- Links three things in a plate reader: a rail carriage, the drawer above it and the toothed belt that drives them.
- Datum: centre of the carriage's top face; x along the rail, z up.
- Carriage: 45.4 mm long, with M3 threads at x = ±10, y = ±10. Its ground reference side is at y = 13.5.
- Drawer: underside at z = 17, with screw holes above the carriage's threads and 3 mm dowel holes at x = -14 and 12, y = 0. It must stay square to the rail.
- Belt: 6 mm wide, centred at z = -0.5, its smooth back at y = 19.26. A clamp plate, x = -18 to 2 and z = -7 to 11, presses on its teeth with M3 screws at x = -13 and -3, z = 7.
- Loads: 10 N down on the drawer, 185 mm along and 99 mm across from the datum; up to 28 N along the belt.
- 15 to 45 °C, indoors.
- 800 a year.

Three interfaces have to keep their places to one another, so the riser is one block milled from 6061. The main body is 34 × 26 mm and 17 mm high, which fills the height between carriage and drawer.

At one side an arm 20 mm long reaches out to y = 19.26, where the belt's back lies flat on it. The belt runs level with the carriage's top, so the arm also hangs 7 mm down beside the carriage. The clamp then seats on metal both above and below the belt.

The hanging part bears on the carriage's ground side. Without it, M3 screws in 3.4 mm holes would let the block turn, and the drawer with it. Two dowels, pressed 26 mm apart into the top, pass the alignment on to the drawer.

The same four screws run through drawer and riser into the carriage. The 10 N load adds at most (1850 + 990) / 40 = 71 N to one of them, little for M3.

The part in build123d (millimetres):

```python
"""Riser."""

from math import pi, radians, tan
from build123d import *

DECK = 60
DOWEL_TIGHT = 2.98
MID_Y = 126
PLATE_AT = (342, MID_Y, 94)
DRAWER_FLOOR = 4
GUIDE_Y = 182
CARRIAGE_H = 13
CARRIAGE_W = 27
DRAWER_DOWELS = [(-14, 0), (12, 0)]
CARRIAGE_HOLES = [(x, y) for x in (-10, 10) for y in (-10, 10)]
RISER_H = PLATE_AT[2] - DRAWER_FLOOR - DECK - CARRIAGE_H
BELT_Y = 208
BELT_BACK = 0.376
CLAMP_X = (-18, 2)
CLAMP_Y = BELT_Y - 20 / pi - BELT_BACK - GUIDE_Y
CLAMP_Z = (-7, 11)
CLAMP_HOLES = [(-13, 7), (-3, 7)]
LOW = (Align.CENTER, Align.CENTER, Align.MIN)
CUT = Mode.SUBTRACT


def block(xs, ys, zs, r=0, taper=0, mode=Mode.ADD):
    """A box from the first z to the second, with upright corners of radius r."""
    with BuildSketch(Plane.XY.offset(zs[0])) as plan:
        with Locations((sum(xs) / 2, sum(ys) / 2)):
            Rectangle(abs(xs[1] - xs[0]), abs(ys[1] - ys[0]))
        if r:
            fillet(plan.vertices(), r)
    extrude(plan.sketch, zs[1] - zs[0], taper=taper, mode=mode)


def pegs(places, d, zs, plane=Plane.XY, draft=0, mode=Mode.ADD):
    """Round pegs along the plane's normal; with draft they widen from the first z to the second."""
    far = d / 2 + abs(zs[1] - zs[0]) * tan(radians(draft))
    radii = (d / 2, far) if zs[1] > zs[0] else (far, d / 2)
    with Locations(*[plane.location * Pos(x, y, min(zs)) for x, y in places]):
        if draft:
            Cone(*radii, abs(zs[1] - zs[0]), align=LOW, mode=mode)
        else:
            Cylinder(d / 2, abs(zs[1] - zs[0]), align=LOW, mode=mode)


def holes(places, d, zs, plane=Plane.XY, draft=0):
    pegs(places, d, zs, plane, draft, CUT)


def prism(corners, plane, zs, inset=0, mode=Mode.ADD):
    """An outline of (u, v) or (u, v, radius) corners, drawn along the plane's normal."""
    with BuildSketch(plane.offset(zs[0])) as outline:
        Polygon(*[c[:2] for c in corners], align=None)
        for u, v, r in [c for c in corners if len(c) == 3]:
            fillet(outline.vertices().sort_by_distance((u, v, 0))[0], r)
        if inset:
            offset(amount=-inset, kind=Kind.INTERSECTION)
    extrude(outline.sketch, zs[1] - zs[0], dir=plane.z_dir, mode=mode)


x0, x1 = CLAMP_X
with BuildPart() as riser:
    prism([(x0, -13), (16, -13), (16, 13), (x1, 13, 3.2), (x1, CLAMP_Y), (x0, CLAMP_Y)], Plane.XY, (0, RISER_H))
    block(CLAMP_X, (CARRIAGE_W / 2, CLAMP_Y), (CLAMP_Z[0], 0))
    holes(CARRIAGE_HOLES, 3.4, (0, RISER_H))
    holes(DRAWER_DOWELS, DOWEL_TIGHT, (RISER_H - 6, RISER_H))
    holes(CLAMP_HOLES, 3, (-CLAMP_Y, 7.5 - CLAMP_Y), Plane.XZ)

result = riser.part
```
